Water thrown against a percolator's lid falls back in one patch; this part shares it out over the grounds and keeps them in their basket when the pot is tipped. The basket's rim, the datum, is 90 mm across. An 8 mm riser passes through the centre, inside a guide tube that ends 3.5 mm below the datum. The lid's lower edge hangs 2.4 mm above the datum, with an 86 mm opening from which drips fall, and the part may lift until it touches that edge without coming off the basket. It must pass a 98.7 mm mouth and lift off by hand for filling. Hot coffee and frequent washing are normal. We make 50,000 a year.

A shallow dish with a turned-down edge does both jobs. The dish is 88 mm across, wider than the lid's opening, so drips land in it when the two are centred. It sinks 3 mm below the rim, which holds the water over the grounds and still clears the guide tube by 0.5 mm.

Three ring ridges, 0.9 mm high, divide the floor into four troughs, so the water cannot all run to one side. The troughs have 8, 14, 20 and 26 holes of 2 mm, more toward the outside, where each trough feeds a larger area.

The skirt is 6 mm deep with 1 mm of play a side on the basket. The seated lid allows less than 2 mm of lift, so the skirt stays engaged. The centre hole is 8.5 mm.

I use 0.6 mm aluminium 3003, embossed and flanged in one draw, then perforated and polished.

The part in CadQuery (millimetres):

```python
"""Spreader."""

import math

import cadquery as cq

ALU = 0.6
STEM_D = 8
STEM_PLAY = 0.5
BASKET_H = 38
SPREADER_R, SPREADER_SKIRT, SPREADER_BEND_R = 46, 6, 1  # caps the basket
DISH_R, DISH_H = 44, 3  # holds the water over the grounds
TROUGH_W, RIDGE_H, RAIN_D = 4, 1, 2  # ring ridges share the water out
RAIN_ROWS = {11: 8, 19: 14, 27: 20, 35: 26}  # radius: holes in that trough
RAIN_HOLES = [
    (r * math.cos(2 * math.pi * k / n), r * math.sin(2 * math.pi * k / n))
    for r, n in RAIN_ROWS.items()
    for k in range(n)
]


def bends(points, radius, offset=0):
    """The bends of a line as arcs (start, middle, end), on the face at that offset to its left."""
    arcs = []
    corners = [cq.Vector(x, y, 0) for x, y in points]
    for before, corner, after in zip(corners, corners[1:], corners[2:]):
        u, v = (corner - before).normalized(), (after - corner).normalized()
        turn = 1 if u.cross(v).z > 0 else -1  # 1 bends to the left
        inward = (v - u).normalized()
        centre = corner + inward * (2 * radius / (u + v).Length)
        r = radius - turn * offset
        start = (centre.x + turn * r * u.y, centre.y - turn * r * u.x)
        middle = (centre.x - r * inward.x, centre.y - r * inward.y)
        end = (centre.x + turn * r * v.y, centre.y - turn * r * v.x)
        arcs.append((start, middle, end))
    return arcs


def round_shell(points, thickness, radius):
    """A shell of sheet on that line of radius and height."""
    (x0, z0), (x1, z1) = points[0], points[-1]
    section = cq.Workplane("XZ").moveTo(x0, z0)
    for start, middle, end in bends(points, radius):
        section = section.lineTo(*start).threePointArc(middle, end)
    section = section.lineTo(x1, z1).lineTo(x1 + thickness, z1)
    for start, middle, end in reversed(bends(points, radius, thickness)):
        section = section.lineTo(*end).threePointArc(middle, start)
    section = section.lineTo(x0, z0 + thickness).close()
    return section.revolve(360, (0, 0, 0), (0, 1, 0))


def spreader_form():
    """z = 0 is the basket's rim."""
    troughs, half, ridges = list(RAIN_ROWS), TROUGH_W / 2, []
    for inner, outer in zip(troughs, troughs[1:]):
        ridges += [(inner + half, -DISH_H), ((inner + outer) / 2, RIDGE_H - DISH_H), (outer - half, -DISH_H)]
    underside = [(0, -DISH_H), *ridges, (troughs[-1] + half, -DISH_H), (DISH_R, 0), (SPREADER_R, 0), (SPREADER_R, -SPREADER_SKIRT)]
    return round_shell(underside, ALU, SPREADER_BEND_R)


form = spreader_form()
centre_d = STEM_D + STEM_PLAY
holes = RAIN_HOLES
d = RAIN_D

cutters = (
    cq.Workplane("XY")
    .circle(centre_d / 2)
    .pushPoints(holes)
    .circle(d / 2)
    .extrude(BASKET_H, both=True)
)

result = form.cut(cutters)
```
